Hot, damp air leaves a sauna through three slots in the ceiling and matching slots in the roof cover. Between the two lies a low loft full of wiring. We need a square duct there, and this part is one side of it; four the same make the duct.

Put the datum at the centre of the slots, on the ceiling's upper face. The slots together cover 80 mm in x and 110 mm in y. The cover's underside is 56 mm up. The wiring leaves a square of 170 mm free about the datum.

The duct carries no load. It sees air at up to 65 °C that may condense on it, and it must not let that air into the loft. 4,000 a year.

Four identical pieces go round a square if each one butts against the next, like the blades of a pinwheel. Then there are no mitres and no left or right hands, and a saw cut finishes the part.

Each piece is planed spruce, 134 mm long, 54 mm high and 12 mm thick. The height leaves 2 mm of the 56 mm between ceiling and cover for a seal. Set round the square, they leave an opening of 134 - 12 = 122 mm, which clears the 110 mm slots by 6 mm at each end. Outside, the duct measures 146 mm, 12 mm inside the space that the wiring leaves on every side.

The 12 mm thickness gives a broad edge for glue on the ceiling, and that glue is also the seal there. Dry wood on wood doesn't keep damp air in, so the butt joints are glued too, all with waterproof polyurethane glue. At the full 56 mm the top edges would only touch the cover, with no room for a seal. At 54 mm they leave a gap of 2 mm, and a bead of silicone sealant, laid on them just before the cover goes on, fills it; it gives as the wood swells and shrinks. Whoever lifts the cover later must cut the bead and lay a new one. How tight the duct is has still to be tested.

The part in OpenSCAD (millimetres):

```openscad
// Duct wall. Four of these lead the vent's hot, damp air through the loft, past the wiring.
//
// Drawn lying flat, with its height along y. The origin is the middle of the face
// toward the air, not the brief's datum.

$fn = 96;

HEIGHT = 1956;
CEILING_Z = 1882;
CEILING_T = 12;
COVER_T = 6;
DUCT_L = 134;
DUCT_T = 12;
LOFT_Z = CEILING_Z + CEILING_T;
BEAM_H = HEIGHT - COVER_T - LOFT_Z;
SEAL_T = 2;  // silicone sealant between the top edge and the cover

length = DUCT_L;
width = BEAM_H - SEAL_T;
thick = DUCT_T;

translate([-length / 2, -width / 2, 0])
    cube([length, width, thick]);
```
